- Drives three radial pump plungers from a motor at 12,000 rpm, without gearing; 1.5 N m at peak.
- Datum: shaft axis; z=0 is the front of the roller's track, z runs toward the motor.
- Roller: needle bearing without inner ring, 14x22x13, 16.5 g, centred 1.5 mm off the axis. It is fitted from the front and must not wander along the shaft.
- Plungers: 1.6 g each, one at a time pressing with 810 N at z=6.
- Ball bearing 10x26x8 from z=-10 to -2, held by a 1 mm circlip; a 2 mm thrust washer fills the gap to z=0.
- Motor shaft: 10 mm nose reaching in to z=48, slotted for a 4 mm cross pin at z=52. It also supports this end.
- Room: a 27 mm bore as far as z=17, then a 16 mm tube from z=23. Ahead of the ball bearing a 21 mm recess ends at z=-13; at the other end the motor shaft thickens from 10 to 12 mm, starting at z=59.
- The rotating parts should balance. All runs in oil.
- 3,000 a year.

The needles run straight on the cam, so its surface must be as hard as a bearing ring while the core stays tough. I turn the shaft from 16MnCr5, case harden it and grind journal, cam and socket.

A 14 mm cam set 1.5 mm off centre still reaches 5.5 mm from the axis on its low side. That covers the 10 mm journal, so the roller slides on over it in one piece.

Cam and roller weigh about 16 g each and pull outward with 49 g mm, or 77 N at 12,000 rpm. A 22 mm disc set 2 mm the other way gives 51 g mm, which also covers most of the plungers' share. It sweeps 26 mm in the 27 mm bore, and its face keeps the roller on the cam. The disc's middle lies 11 mm behind the cam's, so the forces balance but a rocking couple of 77 N x 11 mm = 0.85 N m remains. Over the 59 mm between the supports that is 14 N at each, little beside the plungers' load.

With the motor's nose holding the far end, the front bearing takes 810 x 47 / 59 = 645 N. At the 9.2 mm neck, 6 mm from its middle, that means 51 MPa of bending.

The 15 mm stem clears its tube by 0.5 mm all round and ends in the socket for nose and pin.

CAD program (FreeCAD, mm):

```python
"""Eccentric shaft. Origin at the front of its cam, which stands off toward +x, opposite its counterweight; the armature's nose enters its socket"""

from math import radians, tan
import FreeCAD as App
import Part
from FreeCAD import Vector

X_PUMP = 319
X_MOTOR = 402
LAP_FIT = 0.005
BASE_L = 8
X_BASE = X_PUMP + BASE_L
THROW = 1.5
CAM_D = 14
ROLLER_W = 13
X_PUMP_BEARING, X_ROLLER, X_DRIVE_PIN = X_BASE - 9, X_BASE + 1, X_MOTOR - 22
JOURNAL_D = 10
CAM_L = ROLLER_W + 0.4
WEIGHT_D, WEIGHT_L, WEIGHT_THROW = 22, 8.6, -2  # 51 g mm against cam, roller and plungers
COUPLING_D, COUPLING_BORE, COUPLING_DEPTH, DRIVE_PIN_D = 15, 10, 12, 4
PIN_FIT = 0.02  # off the reamed hole of a pressed pin
Y = Vector(0, 1, 0)
Z = Vector(0, 0, 1)


def turn(profile):
    """Revolves (radius, z) about Z."""
    points = [Vector(r, 0, z) for r, z in profile]
    return Part.Face(Part.makePolygon(points + points[:1])).revolve(Vector(0, 0, 0), Z, 360)


journal, collar, end = X_PUMP_BEARING - X_ROLLER, CAM_L + WEIGHT_L, X_DRIVE_PIN + 6 - X_ROLLER
seat, race, cup = JOURNAL_D / 2, CAM_D / 2 - LAP_FIT, COUPLING_D / 2

cam = turn([(0, 0), (race - 0.1, 0), (race, 1), (race, CAM_L - 1), (race - 0.25, CAM_L - 1), (race - 0.25, CAM_L), (0, CAM_L)])
cam.translate(Vector(THROW, 0, 0))

shaft = turn([(0, journal - 2.4), (4.5, journal - 2.4), (seat, journal - 1.9), (seat, journal - 1.1), (4.8, journal - 1.1), (4.8, journal),
              (seat, journal), (seat, -1), (4.6, -1), (4.6, 0), (0, 0)])  # shaft seat 6000, groove DIN 471
weight = Part.makeCylinder(WEIGHT_D / 2, WEIGHT_L, Vector(WEIGHT_THROW, 0, CAM_L))
coupling = turn([(0, collar), (cup, collar), (cup, end - 0.5), (cup - 0.5, end), (0, end)])
shaft = shaft.multiFuse([cam, weight, coupling]).removeSplitter()

root = [e for e in shaft.Edges if isinstance(e.Curve, Part.Circle)
        and abs(e.Curve.Center.z - collar) < 1e-4 and abs(e.Curve.Radius - cup) < 1e-4]
shaft = shaft.makeFillet(0.8, root)

# the socket: chamfered mouth, bore, and the drilled hole with its point
bore, core = COUPLING_BORE / 2, COUPLING_BORE / 2 - 0.1
floor, drilled = end - COUPLING_DEPTH, end - COUPLING_DEPTH - 1
socket = turn([(0, end), (bore + 0.5, end), (bore, end - 0.5), (bore, floor), (core, floor), (core, drilled),
               (0, drilled - core / tan(radians(70)))])
drive_pin = Part.makeCylinder((DRIVE_PIN_D - PIN_FIT) / 2, COUPLING_D + 2, Vector(0, -cup - 1, X_DRIVE_PIN - X_ROLLER), Y)
shaft = shaft.cut(socket).cut(drive_pin)

result = shaft
Part.show(result)
```
